A two-bladed folding propeller needs the upper half of its blade clamp. The blades pivot 39 mm either side of the rotor axis, each on a steel sleeve of 7.96 mm that reaches 3.5 mm above the hub's top face, with an M6 screw through it. Each blade root is 26 mm across and lies between low-friction washers level with that face. The screw must be able to squeeze the root until it turns at 1 N m. Between the pivots the hub is a solid block, 48 mm long and 30 mm wide, with four M4 screws on a 28 mm circle at 45° that go on into the motor. At 3,900 rpm each blade pulls outward with an estimated 1.6 kN, about half of it on this part. The drone flies in light rain, and 600 are needed yearly.

Both blades pull on this part in opposite directions, so one flat strap across both pivots lets the pulls cancel within it. It is 4 mm 6061 plate, 108 x 30 mm with round ends, laser-cut, then drilled in a jig and anodised.

Thickness follows from the sleeves. They end 0.5 mm below the top face, so the M6 heads press on the cap and not on the steel. Each pivot overhangs the hub's block by 15 mm, and there the screw can draw the cap down on the root to set its friction.

The sleeve holes are 8.1 mm. Below the sleeve's 0.3 mm chamfer, about 800 N on 8 x 3.2 mm gives 31 MPa of bearing pressure. Three 12 x 7 mm slots lighten the strap; beside them 18 x 4 = 72 mm² remains, at 11 MPa. The four screw holes are 4.5 mm.

The model, in CadQuery:

```python
"""Hub cap."""

import cadquery as cq

SIDES = (-1, 1)
CLEAR = {3: 3.4, 4: 4.5, 5: 5.5, 6: 6.2}

HUB_W = 30
HUB_CAP = 4
BLADE_PIVOT = 39
SLEEVE_HOLE = 8

cap = (
    cq.Workplane("XY")
    .slot2D(2 * BLADE_PIVOT + HUB_W, HUB_W)
    .pushPoints([(-24, 0), (0, 0), (24, 0)])
    .slot2D(12, 7, 90)
    .extrude(HUB_CAP)
)

cap = (
    cap.faces(">Z")
    .workplane(origin=(0, 0, HUB_CAP))
    .polarArray(28 / 2, 45, 360, 4)
    .hole(CLEAR[4])
)

cap = (
    cap.faces(">Z")
    .workplane(origin=(0, 0, HUB_CAP))
    .pushPoints([(s * BLADE_PIVOT, 0) for s in SIDES])
    .hole(SLEEVE_HOLE + 0.1)
)

result = cap
```
